Design the body of a vertical coolant pump. It carries motor and pump end on the tank and leads the liquid up. Millimetres; heights from the tank top, angles anticlockwise from the outlet, from above.

- Tank: opening 152, depth 310, four M8 on circle 185.7 at 45°.
- Outlet: 1 in NPT female, horizontal, +31.
- Motor: bore 115, seat +55, four M5 on circle 132 at 45°.
- Shaft 19: seal 35 x 7 from +24.5; bearing 6204 from +34, 400 N down, 283 N sideways, two M4 tabs on circle 68 at 90° and 270°.
- Impeller 104: top −248.5; neck 38 to −240, sways 0.7.
- Volute: bore 144, seat −248, 1.8 bar; M5 on circle 135 at 90°, 210°, 320°; delivers 150 l/min upward at radius 57, 0°.

Coolant, 70 °C, leaks up the shaft; condensate drips off the winding. Fingers: separate guard allowed. 3,000 yearly.

Motor seat, bearing, throat and outlet must line up, so the body is one iron sand casting; plate and pipe would add riser joints and leave throat and bearing to be aligned. It lies on its side in the mould, parted through both legs, with 1° of draft and two cores.

One leg is the riser, 28 x 23 mm inside: 150 l/min through 530 mm² is 4.7 m/s. The 149 mm lid disc and 150 mm pilot pass the 152 mm opening. The 40 mm throat clears the neck ring by 1.0 mm, against 0.7 mm of sway.

Whatever leaks up falls back between the open legs, and a shelf across them knocks the spray down. A 4.2 mm hole drains the well under the winding. The neck below the motor is open at both sides and lets a finger in, so four M6 threads in the flange take the guard.

The model, in build123d:

```python
"""Body. Heights count from the underside of the volute: the tank top is at z = 276. The outlet points to -x, so angles here differ from the brief's by 180°."""

import functools
import math
from build123d import *

SAND_STOCK = 2
SAND_DRAFT = 1
BEVEL, BEVEL_RUN = 0.5, 4.5  # a cast bevel runs through the stock of flange and outlet, so that facing leaves a broken edge
FIT, SPIGOT_PLAY, LEAD_IN = 0.04, 0.02, 0.5  # play of a sliding seat, and of the motor's spigots, which the tie bolts draw home; chamfer that starts a fit
WET_R = 74.5
JOINT_Z, ROOF_Z, REGISTER_R = 30, 28, 72
LUG_ANGLES = (-90, 30, 140)  # uneven, so that the volute bolts on only with its channel under the riser
LUG_CIRCLE_R = 67.5
DISC_Z, THROAT_R = 37, 20  # the neck ring runs 1 clear: the shaft bends 0.7 with the outlet shut
SHELF_Z, RIB_Z, SHELF_T, SHELF_Y, SHAFT_WAY_R = 69.5, 167.5, 6, 38, 12
LEG_Y, LEG_X, LEG_T, LEG_SWELL = 30, 50, 5.5, 3.5
RISER_X, RISER_W, RISER_L, RISER_WALL, ELBOW_R = -57, 23, 28, 5.5, 13
FLANGE_Z, FLANGE_TOP, FLANGE_X, FLANGE_Y, FLANGE_CORNER = 276, 285, 92, 96, 80
PILOT_R, SPIGOT_H = 75, 4  # centre the flange in the tank and the frame on its seat
PILOT_LAND, PILOT_LEAD, PILOT_ANGLE = 2, 0.9, 30  # the pilot's lead-in ends just outside the riser
MOUNT_CIRCLE, MOUNT_D = 185.7, 8.7  # four 5/16 in or M8 bolts to the tank top
OUTLET_X, OUTLET_Z, OUTLET_W, OUTLET_TOP, COLLAR_X, COLLAR_TOP, COLLAR_FLAT = -94, 307, 54, 329.5, -81, 333, 24
NPT_D = 33.4
NPT_DEPTH = 27
NPT_DRILL = 30
NPT_DRILL_DEPTH = 31
NECK_X, NECK_T, NECK_Y, GUSSET_X = 43, 6, 26, 52
SEAT_R, SEAT_Z, SEAT_UNDER, SEAT_ROUND = 61.5, 331, 298, 8
WELL_R, WELL_Z, BOSS_R, DRAIN_AT, DRAIN_D = 53.5, 310, 39, (0, 45), 4.2  # condensate gathers in the well and drains into the neck
EAR_X, EAR_W, EAR_Y, EAR_T = 43, 20, 54, 10
TIE_R = 66
TIE_ANGLES = (45, 135, 225, 315)
GUARD_SCREWS = [(x, y) for x in (-47, 47) for y in (-50, 50)]
LOWER = (20, 47, 14)
LOWER_Z = 310
SEAL_D = 35
SEAL_Z = 300.5
ABUTMENT_D = 41
TAB_R = 34
TAB_GRIP = 0.2
TAB_TAP = 10
TAB_ANGLES = (90, 270)
STATOR_R = 57.5
STOOD = (Align.CENTER, Align.CENTER, Align.MIN)
HUNG = (Align.CENTER, Align.CENTER, Align.MAX)
BOSS_Z = LOWER_Z + LOWER[2] - TAB_GRIP
SPIGOT_R = STATOR_R - SPIGOT_PLAY / 2


def tan(angle):
    return math.tan(math.radians(angle))


def polar(radius, angle):
    return radius * math.cos(math.radians(angle)), radius * math.sin(math.radians(angle))


def turned(*outline):
    """A solid of revolution about z from corners (r, z) or (r, z, fillet)."""
    with BuildPart() as solid:
        with BuildSketch(Plane.XZ) as section:
            Polygon(*[p[:2] for p in outline], align=None)
            for r, z, round_ in [p for p in outline if len(p) == 3]:
                fillet(section.vertices().sort_by_distance((r, z))[0], round_)
        revolve(axis=Axis.Z)
    return solid.part


def slab(low, high, width=220, depth=220, edge=0):
    """A level plate of the body, which thins to both sides of the parting y = 0."""
    thin = depth / 2 * tan(SAND_DRAFT)
    with BuildPart() as plate:
        with BuildSketch(Plane.YZ) as section:
            Polygon((0, low), (depth / 2, low + thin), (depth / 2, high - thin), (0, high), (-depth / 2, high - thin), (-depth / 2, low + thin), align=None)
            if edge:
                fillet([v for v in section.vertices() if abs(v.X) > 1], edge)
        extrude(amount=width / 2, both=True)
    return plate.part


MOUNTS = [polar(MOUNT_CIRCLE / 2, a) for a in TIE_ANGLES]
MOUNT_TOP = FLANGE_TOP - MOUNTS[0][1] * tan(SAND_DRAFT)  # the flange's drafted top at these holes


def roots(part, z, up, left=-FLANGE_X):
    """The edges at which legs, neck and outlet meet the level face at z."""
    faces = [f for f in part.faces().filter_by(GeomType.PLANE) if abs(f.center().Z - z) < 2 and f.normal_at().Z * up > 0.99]
    return [e for f in faces for e in f.edges() if -LEG_Y - 1 < e.center().Y < -0.1 and left < e.center().X < LEG_X + 10]


def body_half(shelves):
    """One side of the body as cast, with stock and without cores."""
    with BuildPart() as disc:
        Cylinder(WET_R, 2 * JOINT_Z, align=STOOD)
        add(slab(ROOF_Z - SAND_STOCK - WET_R * tan(SAND_DRAFT), DISC_Z), mode=Mode.INTERSECT)
    with BuildPart() as flange:
        with BuildSketch(Plane.XY.offset(FLANGE_Z + BEVEL - BEVEL_RUN)) as plan:
            with BuildLine():
                corner = FLANGE_CORNER * math.sqrt(2)
                for a, bow in zip((0, 90, 180, 270), (FLANGE_X, FLANGE_Y) * 2):
                    ThreePointArc(polar(corner, a - 45), polar(bow, a), polar(corner, a + 45))
            make_face()
            fillet(plan.vertices(), 10)
        extrude(amount=20)
        chamfer(flange.edges().group_by(Axis.Z)[0], BEVEL_RUN)
        add(slab(FLANGE_Z - SAND_STOCK - FLANGE_Y * tan(SAND_DRAFT), FLANGE_TOP), mode=Mode.INTERSECT)
        split(bisect_by=Plane.XZ)
        fillet([e for e in flange.faces().sort_by(Axis.Z)[-1].edges() if abs(e.center().Y) > 1], 1.5)
    with BuildPart() as outlet:
        with BuildSketch(Plane.YZ.offset(NECK_T / 2 - NECK_X)) as tunnel:
            with Locations((0, FLANGE_Z + 2)):
                Rectangle(OUTLET_W, OUTLET_TOP - FLANGE_Z - 2, align=(Align.CENTER, Align.MIN))
            fillet(tunnel.vertices().group_by(Axis.Y)[-1], OUTLET_W / 2 - 1)
        extrude(amount=COLLAR_X + NECK_X - NECK_T / 2)
        with BuildSketch(Plane.YZ.offset(COLLAR_X)) as collar:
            half = [(OUTLET_W / 2, FLANGE_Z + 2), (OUTLET_W / 2, COLLAR_TOP - 9), (COLLAR_FLAT / 2, COLLAR_TOP), (0, COLLAR_TOP + 0.3)]
            Polygon(*half, *[(-y, z) for y, z in half[-2::-1]], align=None)
            fillet([v for v in collar.vertices() if v.Y > OUTLET_Z and abs(v.X) > 1], 5)
        extrude(amount=OUTLET_X + BEVEL - BEVEL_RUN - COLLAR_X)
        split(bisect_by=Plane.XZ)
        chamfer([e for e in outlet.edges().group_by(Axis.X)[0] if abs(e.center().Y) > 1], BEVEL_RUN)
        add(Rot(0, 90, 0) * slab(OUTLET_X - SAND_STOCK - 0.5, NECK_T / 2 - NECK_X, 3 * FLANGE_Z), mode=Mode.INTERSECT)
    with BuildPart() as seat:
        top = SEAT_Z + SPIGOT_H + SAND_STOCK + SEAT_R * tan(SAND_DRAFT)
        add(turned((0, SEAT_UNDER - 2), (SEAL_D / 2 + 5, SEAT_UNDER), (SEAT_R, SEAT_UNDER + 5, SEAT_ROUND), (SEAT_R, top), (0, top)))
        with BuildSketch(Plane.XZ) as ears:
            with Locations((-EAR_X, SEAT_Z), (EAR_X, SEAT_Z)):
                RectangleRounded(EAR_W + 2, EAR_T + 1, 3, align=(Align.CENTER, Align.MAX))
        extrude(amount=EAR_Y, both=True, taper=SAND_DRAFT)
        fillet([e for e in seat.edges() if abs(abs(e.center().Y) - EAR_Y) < 0.01 and e.center().Z < SEAT_Z and abs(e.center().X) > EAR_X - EAR_W], 1.8)
        add(slab(FLANGE_TOP, top), mode=Mode.INTERSECT)
    with BuildPart() as body:
        with BuildSketch(Plane.XY.offset(JOINT_Z)) as legs:
            for x, swell in ((LEG_X, LEG_SWELL), (-LEG_X, 1)):
                t = LEG_T / 2
                Polygon((x - t, -LEG_Y), (x + t, -LEG_Y), (x + t + swell, 0), (x + t, LEG_Y), (x - t, LEG_Y), (x - t - swell, 0), align=None)
            with Locations((RISER_X, 0)):
                SlotOverall(RISER_L + 2 * RISER_WALL, RISER_W + 2 * RISER_WALL, rotation=90)
            fillet([v for v in legs.vertices() if abs(v.Y) > LEG_Y - 1], 2)
            fillet([v for v in legs.vertices() if 5 < abs(v.Y) < LEG_Y - 5], 4)
        extrude(amount=FLANGE_Z - JOINT_Z)
        with BuildSketch(Plane.XY.offset(FLANGE_Z)) as neck:
            t = NECK_T / 2
            Polygon((NECK_X - t, -NECK_Y), (NECK_X + t, -NECK_Y), (NECK_X + t + 1, -t - 1), (GUSSET_X, -t), (GUSSET_X + 0.2, 0), (GUSSET_X, t),
                    (NECK_X + t + 1, t + 1), (NECK_X + t, NECK_Y), (NECK_X - t, NECK_Y), (NECK_X - t - 1, 0), align=None)
            fillet([v for v in neck.vertices() if abs(v.Y) > 1], 2)
        extrude(amount=WELL_Z - FLANGE_Z - 2)
        add([disc.part, flange.part, outlet.part, seat.part])
        add([slab(z - SHELF_T, z, 2 * LEG_X - 2, 2 * SHELF_Y, 2) for z in shelves])
        split(bisect_by=Plane.XZ)
        fillet(roots(body.part, FLANGE_TOP, 1) + roots(body.part, FLANGE_Z - 3, -1) + roots(body.part, DISC_Z, 1, 0), 3)
        fillet([e for z in shelves for e in roots(body.part, z, 1) + roots(body.part, z - SHELF_T, -1) if e.center().Y > 2 - LEG_Y], 2)
    return body.part


@functools.cache
def body_outside():
    with BuildPart() as body:
        add(body_half([SHELF_Z]))  # the splash shelf runs right across
        mirror(body_half([SHELF_Z, RIB_Z]), about=Plane.XZ)  # the cross rib lies behind the shaft only
    return body.part


@functools.cache
def body_cores():
    """The riser with its elbow, and the shaft's way with the well under the winding; both run on into their prints."""
    with BuildPart() as riser:
        with BuildLine(Plane.XZ) as path:
            FilletPolyline((RISER_X, 0), (RISER_X, OUTLET_Z), (OUTLET_X - 25, OUTLET_Z), radius=ELBOW_R)
        with BuildSketch():
            with Locations((RISER_X, 0)):
                SlotOverall(RISER_L, RISER_W, rotation=90)
        sweep(path=path.wire())
    with BuildPart() as well:
        boss, pocket, rim = BOSS_Z + SAND_STOCK, LOWER[1] / 2 - SAND_STOCK - 1, WELL_R - SAND_STOCK
        add(turned((BOSS_R, WELL_Z, 3), (rim, WELL_Z, 3), (rim, boss + 3), (BOSS_R, boss + 3)))
        with Locations((0, 0, WELL_Z)):
            Box(WELL_R, OUTLET_W, 60, align=(Align.MAX, Align.CENTER, Align.CENTER), mode=Mode.SUBTRACT)  # the elbow's wall
        add(turned((0, 0), (SHAFT_WAY_R, 1), (SHAFT_WAY_R, LOWER_Z + SAND_STOCK), (pocket, LOWER_Z + SAND_STOCK), (pocket, boss), (rim, boss), (rim, SEAT_Z + 25), (0, SEAT_Z + 32)))
    return riser.part, well.part


def pilot_outline():
    """Corners (r, z) of the pilot, from below the riser's root up to the flange."""
    nose, land = PILOT_R - PILOT_LEAD, FLANGE_Z - PILOT_LAND
    return [(nose, FLANGE_Z - 7), (nose, land - PILOT_LEAD / tan(PILOT_ANGLE)), (PILOT_R, land), (PILOT_R, FLANGE_Z)]


far, seat, register, top = 2 * FLANGE_Y, LOWER[1] / 2, REGISTER_R - FIT, SEAT_Z + SPIGOT_H
with BuildPart() as body:
    add(body_outside())
    add(body_cores(), mode=Mode.SUBTRACT)
    add(turned((0, 0), (far, 0), (far, JOINT_Z + 0.2), (register, JOINT_Z + 0.2), (register, ROOF_Z + LEAD_IN), (register - LEAD_IN, ROOF_Z), (THROAT_R, ROOF_Z),
               (THROAT_R, DISC_Z + 1), (0, DISC_Z + 1)), mode=Mode.SUBTRACT)
    add(turned(*pilot_outline(), (far, FLANGE_Z), (far, FLANGE_Z - 10)), mode=Mode.SUBTRACT)  # sits on the tank
    add(turned((0, SEAL_Z), (SEAL_D / 2, SEAL_Z), (SEAL_D / 2, LOWER_Z - 2), (ABUTMENT_D / 2, LOWER_Z - 2), (ABUTMENT_D / 2, LOWER_Z), (seat, LOWER_Z), (seat, BOSS_Z), (WELL_R, BOSS_Z),
               (WELL_R, top), (SPIGOT_R - LEAD_IN, top), (SPIGOT_R, top - LEAD_IN), (SPIGOT_R, SEAT_Z), (SEAT_R + 1, SEAT_Z), (SEAT_R + 1, SEAT_Z + 20), (0, SEAT_Z + 20)), mode=Mode.SUBTRACT)
    with Locations(Plane.YZ.offset(OUTLET_X)):
        with Locations((0, OUTLET_Z)):
            Box(2 * OUTLET_W, 80, 10, align=HUNG, mode=Mode.SUBTRACT)
            Cylinder(NPT_DRILL / 2, NPT_DRILL_DEPTH, align=STOOD, mode=Mode.SUBTRACT)
            Cylinder(NPT_D / 2, NPT_DEPTH, align=STOOD, mode=Mode.SUBTRACT)  # outlet, 1 NPT
            Cone(NPT_D / 2 + LEAD_IN, NPT_D / 2 - LEAD_IN, 2 * LEAD_IN, align=STOOD, mode=Mode.SUBTRACT)
    with Locations(*MOUNTS):
        r = MOUNT_D / 2
        add(turned((0, FLANGE_Z), (r + BEVEL, FLANGE_Z), (r, FLANGE_Z + BEVEL), (r, MOUNT_TOP - BEVEL), (r + BEVEL + 1, MOUNT_TOP + 1), (0, MOUNT_TOP + 1)), mode=Mode.SUBTRACT)  # countersunk at both ends
    with Locations(Plane.XY.offset(FLANGE_TOP)):
        with Locations(*GUARD_SCREWS):
            Hole(3, 15)  # M6, for a shaft guard
    with Locations(*[(*polar(TIE_R, a), SEAT_Z) for a in TIE_ANGLES]):
        Hole(2.5, EAR_T + 2)
    with Locations(*[(*polar(TAB_R, a), BOSS_Z) for a in TAB_ANGLES]):
        Hole(2, TAB_TAP)
        Hole(1.65, TAB_TAP + 2.4)
    with Locations((*DRAIN_AT, WELL_Z)):
        Hole(DRAIN_D / 2, WELL_Z - SEAT_UNDER)
    with Locations(*[(*polar(LUG_CIRCLE_R, a), ROOF_Z) for a in LUG_ANGLES]):
        Cylinder(2.5, 12, align=STOOD, mode=Mode.SUBTRACT)

result = body.part
```
